Small 3 V gearmotors drive every motion of a teaching robot. This part houses the gears and mounts the unit; 100,000 are needed a year.

Datum: output axis, with depth measured back from the mounting face.
- The output shaft is 6.4 mm across and turns in this part. The host's wall has a 9.2 mm hole to centre the unit.
- Two fixed steel axles, 1.5 mm with one end knurled, stand at (10.38, 4.01) and (9.81, −5.66).
- Wheels on both axles have 8.0 mm tip radius and the output wheel 9.3 mm. The motor's pinion, 2.7 mm, is at (19.2, 0).
- Gears lie between 2.1 and 17.9 mm deep. Those on the first axle end at 8.2 mm and must not drift forward.
- A lid closes the unit at 18 mm depth.
- 2.2 mm screws enter from both the lid and the host at (2, 11.8) and (1.2, −11.9).
- Output torque reaches 0.46 N m, which loads the second axle with about 50 N.

Gear centres matter most here, so I mould the case in ABS, which shrinks little and evenly, and put both axles and the output bearing in the same piece. The outline is a taut belt round the gears and the screw columns, with walls of about 1.3 mm. It clears the wheels by about 0.4 mm and keeps the unit small. The gear room follows the whole outline 1.3 mm inside it, with the columns left standing at 4.4 mm, where they clear the wheels by at least 0.3 mm. A room round the gears alone would leave solid corners about 3 mm thick beside the columns, which would sink and pull the thin walls.

The face is 2 mm thick. Both axles press into 1.48 mm holes that run right through it, so the knurled ends grip its full thickness. Round the first axle a 3.0 mm boss runs back to 8.1 mm depth. It stops the gears on that axle 0.1 mm from their place and gives the pin a longer hold. The output wheel sets its size: near the face the gap is 0.29 mm, and the shaft has 0.1 mm of play to each side. A 3.4 mm boss would leave only 0.09 mm, so the wheel could rub.

The output shaft turns in a 6.6 mm bore. A pilot of 8.9 mm, 1.5 mm high, surrounds it, so the same feature lengthens the bearing and centres the unit in its host. Each screw column has a pilot hole from either end, one for the lid and one for the host, which saves separate mounting lugs.

The part in FreeCAD (millimetres):

```python
"""Gear case. The axles are pressed through the whole of its face, in which their knurled ends sit."""

import math
import FreeCAD as App
import Part
from FreeCAD import Vector

PLAY = 0.2
SMALL = dict(d=2.2, clear=2.4, pilot=1.75, boss=4.6, recess=5.4)
CLOSER = 0.12  # modules by which each pinion stands closer to its wheel, since the bearings' play lets them part under load
BOX_MODULE = 0.5
BOX_PINION = 8
BOX_WHEEL = 31
LAST_MODULE, BOX_OUTPUT = 0.6, 30
BOX_L, BOX_FACE, BOX_WALL, LID_T, WHEEL_ROOM = 20, 2, 1.3, 2, 9.7
WHEEL_W = 1.3
PINION_W = 3.5
GEAR_PLAY = 0.1
WHEEL_GAP = 0.3
MOTOR_X, SECOND_PIN_ANGLE = 19.2, -30
BOX_SCREWS = [(2, 11.8), (1.2, -11.9)]
AXLE_D = 1.5
AXLE_BOSS = 3  # stays clear of the output wheel, whose shaft has play
AXLE_GRIP = 0.02
SHAFT_D = 6.4
PILOT_D = 9
PILOT_H = 1.5


def polar(radius, angle, centre=(0, 0)):
    return centre[0] + radius * math.cos(math.radians(angle)), centre[1] + radius * math.sin(math.radians(angle))


def bearing(a, b):
    return math.degrees(math.atan2(b[1] - a[1], b[0] - a[0]))


def included(a, b, opposite):
    """The angle between sides a and b of a triangle."""
    return math.degrees(math.acos((a * a + b * b - opposite * opposite) / (2 * a * b)))


def centres(module, *counts):
    return module * (sum(counts) / 2 - CLOSER)


STAGE, LAST_STAGE = centres(BOX_MODULE, BOX_PINION, BOX_WHEEL), centres(LAST_MODULE, BOX_PINION, BOX_OUTPUT)
MOTOR_AT = (MOTOR_X, 0)
SECOND_PIN = polar(LAST_STAGE, SECOND_PIN_ANGLE)  # its wheels pass clear of the motor's pinion
FIRST_PIN = polar(STAGE, bearing(MOTOR_AT, SECOND_PIN) - included(STAGE, math.dist(MOTOR_AT, SECOND_PIN), STAGE), MOTOR_AT)
COMPOUND_L = WHEEL_W + PINION_W
LEVELS = [LID_T - BOX_L + GEAR_PLAY + row * (COMPOUND_L + GEAR_PLAY) + axle * (WHEEL_W + WHEEL_GAP) for row in (0, 1) for axle in (0, 1)]
BOX_CIRCLES = [(0, 0, 11), (*FIRST_PIN, WHEEL_ROOM), (*SECOND_PIN, WHEEL_ROOM), (*MOTOR_AT, 4.3), *((*at, 2.5) for at in BOX_SCREWS)]


def belt(circles, z, grow=0):
    """The taut outline round circles (x, y, r); r = 0 is a sharp corner."""
    circles = [(x, y, r + grow) for x, y, r in circles]
    turns = [2 * math.pi * k / 1440 + 0.001 for k in range(1440)]
    outermost = [max(circles, key=lambda c: c[0] * math.cos(t) + c[1] * math.sin(t) + c[2]) for t in turns]
    ring = [c for c, before in zip(outermost, outermost[-1:] + outermost) if c != before]
    ways = [bearing(a, b) - math.degrees(math.acos((a[2] - b[2]) / math.dist(a[:2], b[:2]))) for a, b in zip(ring, ring[1:] + ring[:1])]
    edges = []
    for k, (a, b) in enumerate(zip(ring, ring[1:] + ring[:1])):
        if a[2] > 0:
            sweep = (ways[k] - ways[k - 1]) % 360
            edges.append(Part.makeCircle(a[2], Vector(a[0], a[1], z), Vector(0, 0, 1), ways[k - 1], ways[k - 1] + sweep))
        edges.append(Part.makeLine(Vector(*polar(a[2], ways[k], a), z), Vector(*polar(b[2], ways[k], b), z)))
    return Part.Wire(edges)


def lean(depth, draft):
    return abs(depth) * math.tan(math.radians(draft))


def tapered(circles, start, end, draft):
    """A prism that has the outline's size at start and narrows towards end."""
    return Part.makeLoft([belt(circles, start), belt(circles, end, -lean(end - start, draft))], True, True)


def post(places, d, root, tip, draft=0.6):
    """Round bosses or recesses of diameter d at the tip, which widen towards the root."""
    radii = (d / 2 + lean(tip - root, draft), d / 2)
    if tip < root:
        radii = radii[::-1]
    return [Part.makeCone(*radii, abs(tip - root), Vector(x, y, min(root, tip))) for x, y in places]


def pin(places, d, start, end):
    return [Part.makeCylinder(d / 2, abs(end - start), Vector(x, y, min(start, end))) for x, y in places]


def bore(places, d, mouth, end):
    """Cored holes of diameter d at the mouth, which narrow by the least draft."""
    return post(places, d - 2 * lean(end - mouth, 0.55), mouth, end, 0.55)


def lead_in(places, d, mouth, way, size=0.3):
    """A 45 degree chamfer at the mouth of holes that run the way +1 or -1."""
    return post(places, d - 0.1, mouth, mouth + way * (size + 0.05), 45)


ORIGIN = [(0, 0)]


def gear_room(grow=0):
    """It follows the whole outline, so that no solid corners stand beside the screw columns."""
    return [(x, y, r - BOX_WALL + grow) for x, y, r in BOX_CIRCLES]


rim = LID_T - BOX_L
room = tapered(gear_room(0.05), rim, -BOX_FACE, 0.55)
room = room.cut(post(BOX_SCREWS, 4.4, -BOX_FACE, rim, 0.55))
room = room.cut(post([FIRST_PIN], AXLE_BOSS, -BOX_FACE, LEVELS[2] + COMPOUND_L + GEAR_PLAY))

case = tapered(BOX_CIRCLES, rim, 0, 0.55)
case = case.cut(room)
case = case.fuse(post(ORIGIN, PILOT_D - 0.1, 0, PILOT_H)).removeSplitter()
case = case.cut(pin(ORIGIN, SHAFT_D + PLAY, -BOX_FACE, PILOT_H))
case = case.cut(lead_in(ORIGIN, SHAFT_D + PLAY, -BOX_FACE, 1))
case = case.cut(pin([FIRST_PIN, SECOND_PIN], AXLE_D - AXLE_GRIP, rim, 0))
case = case.cut(lead_in([FIRST_PIN, SECOND_PIN], AXLE_D - AXLE_GRIP, 0, -1, 0.2))
for mouth in (rim, 0):
    case = case.cut(bore(BOX_SCREWS, SMALL["pilot"], mouth, rim / 2))

result = case.removeSplitter()
Part.show(result)
```
